- Joins two small servos at right angles, so that one swings the other; used at the left brow and left mouth corner of a robot face.
- Datum: first servo's axis and horn face, horn up, seen from the front.
- Horn: screw holes 8 mm left and right of the axis. Its centre screw's head is 3.6 mm across and stands 1 mm proud. The fixing screws' heads are 1.8 mm high.
- Second servo: case 22.8 x 11.6 mm, crosswise, its axis pointing forward, 11 mm right of the datum and 10.2 mm up. The case is centred 5.4 mm right. The ears' rear face is 6.5 mm forward; their 2.2 mm holes are 28 mm apart.
- The second servo enters from above with its face part fitted.
- Loads: 0.13 N m at stall; the bracket's own weight is swung too.
- 20 a year.

Since the first servo must swing this piece, it should be light: 1 mm aluminium, laser-cut, bent once and anodised black.

The foot lies on the horn. A 4.4 mm hole clears the centre screw's head, which ends level with the sheet. Two 2.4 mm holes take the fixing screws; at stall each carries 130 / (2 x 8) = 8 N. Their heads end 2.8 mm above the horn and the second case begins at 4.4, so 1.6 mm is free.

The upright face stands 6.5 mm forward. Its slot, 23.3 mm wide and open at the top, lets the second servo in from above, with an ear hole on either side. The case sits 5.4 mm off the axis, so the bracket is handed. The foot narrows to 6 mm toward its long end, and the sheet ends at the right ear, 21.9 mm right of the axis. The bracket weighs 1.4 g. Another 8.5 mm of sheet, with a spare tab on it, would make that 1.9 g, and the first servo would swing the extra 0.5 g for nothing, as nothing is fixed there.

The model, in build123d:

```python
"""Left stack bracket. Its leg lies on the first servo's horn, whose axis is at x = -BRACKET_FRONT; its flange has two ears."""

from build123d import *

SIDES = (-1, 1)  # the viewer's left and right
Z = Vector(0, 0, 1)
M2_CLEAR, SHEET_SCREW_CLEAR = 2.2, 2.4
STD = dict(length=40.4, width=20, ears=54.5, ear_t=2.5, pitch=49.5, across=10, hole=3.4, up=10, down=26.7, axis=10.1, core=1.3,
           boss=13, boss_h=1.6, gear=10, spline=5.9, teeth=25, spline_h=3.8, screw=3, screw_depth=5)
MICRO = dict(length=22.8, width=11.6, ears=32.3, ear_t=2, pitch=28, across=0, hole=2.2, up=4, down=15, axis=5.8, core=1.1,
             boss=11.2, boss_h=5, gear=5.6, spline=4.8, teeth=21, spline_h=3, screw=2, screw_depth=4)
STD_MID, MICRO_MID = (s["axis"] - s["length"] / 2 for s in (STD, MICRO))
HORN_HOLE_R = 8
WINDOW_PLAY = 0.5
BRACKET_T, BRACKET_RISE, BRACKET_FRONT, BRACKET_SHIFT = 1, 10.2, 6.5, 11  # the second servo's axis and ears, from the horn
BRACKET_H, BRACKET_BACK, BRACKET_TAPER, BRACKET_BORE = 15, 12, 6, 4.4
BRACKET_EARS = 33


def angle(leg, flange, y0, y1, t):
    """Sheet with one square bend along y, at a radius of its thickness: the leg lies on z = 0 toward -x, the flange's outer face is x = 0."""
    with BuildPart() as bent:
        with BuildSketch(Plane.XZ.offset(-y1)) as section:
            Polygon((-leg, 0), (0, 0), (0, flange), (-t, flange), (-t, t), (-leg, t), align=None)
            fillet(section.vertices().sort_by_distance((0, 0, 0))[0], 2 * t)
            fillet(section.vertices().sort_by_distance((-t, t, 0))[0], t)
        extrude(amount=y1 - y0)
    return bent.part


def servo_fork(middle):
    """What is cut out of a bracket's flange for a micro servo whose case is centred at y = middle."""
    with BuildSketch() as cut:
        with Locations((middle, BRACKET_RISE - (MICRO["width"] + WINDOW_PLAY) / 2)):
            Rectangle(MICRO["length"] + WINDOW_PLAY, BRACKET_H, align=(Align.CENTER, Align.MIN))
        with Locations(*[(middle + s * MICRO["pitch"] / 2, BRACKET_RISE) for s in SIDES]):
            Circle(M2_CLEAR / 2)
    return cut.sketch


middle = BRACKET_SHIFT + MICRO_MID
low, high = middle - BRACKET_EARS / 2, middle + BRACKET_EARS / 2
with BuildPart() as bracket:
    add(angle(BRACKET_BACK, BRACKET_H, low, high, BRACKET_T))
    with BuildSketch():
        Polygon((-BRACKET_BACK, -low), (-BRACKET_TAPER, high), (-BRACKET_BACK, high), align=None)
        with Locations((-BRACKET_FRONT, 0)):
            Circle(BRACKET_BORE / 2)
            with Locations(*[(0, s * HORN_HOLE_R) for s in SIDES]):
                Circle(SHEET_SCREW_CLEAR / 2)
    extrude(amount=BRACKET_T, dir=Z, mode=Mode.SUBTRACT)
    with BuildSketch(Plane.YZ):
        add(servo_fork(middle))
    extrude(amount=-BRACKET_T, mode=Mode.SUBTRACT)

result = bracket.part
```
